- A hollow tine slides over a carrier's fork and carries one side of a pallet. This part is its roof and sides; a separate 8 mm floor, 198 mm wide, is welded underneath.
- Datum: the rear mouth, x forward; heights from the floor's underside.
- Fork: up to 170 mm wide and 60 mm thick, square-edged, 1,200 mm long from the mouth. The roof must lie flat on it.
- Pallet: from x = 380 to 1,380 mm, its boards lying on top. Its bearers leave 429 mm between them.
- Crossbeam: clamped on top at x = 195 mm, with bolts 122 mm to each side of the tine's middle.
- Load: 7.4 kN of pallet, and up to 4.7 kN of lift at the crossbeam.
- Two per machine, 80 a year, used outdoors.

I fold the roof and both sides from one 8 mm S235 sheet, so the pallet's load crosses no weld. With the floor on, the outside is 206 × 81 mm and the pocket 190 × 65 mm, which leaves 5 mm under the thickest fork and, on each side of the widest, 10 mm that a guide bar mostly fills.

The bends have an inside radius of 10 mm. Between them the roof stays flat for 170 mm, so a square-edged fork of full width, if centred, bears on the flat and not on the curves. The sides alone don't centre it: 5 mm to one side, the fork's edge would meet the bend where the roof is 1.3 mm lower, and the roof would no longer lie flat. So each side has a flat bar of 30 × 8 mm, 1,200 mm long from the mouth, welded inside with its top edge 5 mm below the bend. The bars go in after folding and before the floor closes the pocket. They leave 2 mm beside the widest fork, and there the bend is only 0.2 mm lower than the flat, less than such sheet is out of flat by itself. A narrower fork is stopped at the same place. Both forks go in at once, so the widest must stand as far apart as the tines do, to within 4 mm. The outside also passes between the clamp bolts with room to spare.

The length is 1,355 mm. That supports the pallet to within 25 mm of its front end, and only 155 mm stands past the fork's tip. At the nose the sides are cut away on a slope over the last 70 mm, so that the tine finds its way under the pallet. The cut stops 5 mm short of the bend. That leaves the side only 23 mm high at the tip, and a press brake's die needs about 45 mm to hold 8 mm sheet, so the slope is cut after folding.

The model, in build123d:

```python
"""Tine sleeve. The carrier's fork goes into it, the pallet lies on it. The mouth is at x = 0 and the tine runs forward from it toward -x; z = 0 is the floor's underside."""

from build123d import *

FORK_ROOM, SLEEVE_WALL, SLEEVE_R = (190, 65), 8, 10  # takes the carrier's forks
SLEEVE_W, SLEEVE_H = FORK_ROOM[0] + 2 * SLEEVE_WALL, FORK_ROOM[1] + 2 * SLEEVE_WALL
SLEEVE_L = 1355
SLEEVE_NOSE = 70  # the sides run out under the tip
GUIDE_BAR = (1200, 8, 30)  # welded inside each side, it keeps the fork's edge off the bend


def folded_section(points, t, r, plane):
    """Sheet of thickness t to the left of a line of corners, with inside radius r."""
    line = [Vector(*p) for p in points]
    ways = [(b - a).normalized() for a, b in zip(line, line[1:])]
    lefts = [Vector(-w.Y, w.X) for w in ways]
    other = [p + (a + b) * (t / (1 + a.dot(b))) for p, a, b in zip(line, lefts[:1] + lefts, lefts + lefts[-1:])]
    with BuildSketch(plane) as sheet:
        with BuildLine():
            Polyline(*line, *other[::-1], close=True)
        make_face()
        for k in range(1, len(line) - 1):
            outer, inner = (line[k], other[k]) if ways[k - 1].cross(ways[k]).Z > 0 else (other[k], line[k])
            fillet(sheet.vertices().sort_by_distance(inner)[0], r)
            fillet(sheet.vertices().sort_by_distance(outer)[0], r + t)
    return sheet.sketch


side, bend = SLEEVE_W / 2, SLEEVE_H - SLEEVE_WALL - SLEEVE_R - 5
with BuildPart() as sleeve:
    extrude(folded_section([(side, SLEEVE_WALL), (side, SLEEVE_H), (-side, SLEEVE_H), (-side, SLEEVE_WALL)], SLEEVE_WALL, SLEEVE_R, Plane.YZ), SLEEVE_L, dir=(-1, 0, 0))
    with BuildSketch(Plane.XZ):
        Polygon((-SLEEVE_L, SLEEVE_WALL), (SLEEVE_NOSE - SLEEVE_L, SLEEVE_WALL), (-SLEEVE_L, bend), align=None)
    extrude(amount=side, both=True, mode=Mode.SUBTRACT)
    with Locations(*[(0, s * (FORK_ROOM[0] - GUIDE_BAR[1]) / 2, bend) for s in (-1, 1)]):
        Box(*GUIDE_BAR, align=(Align.MAX, Align.CENTER, Align.MAX))

result = sleeve.part
```
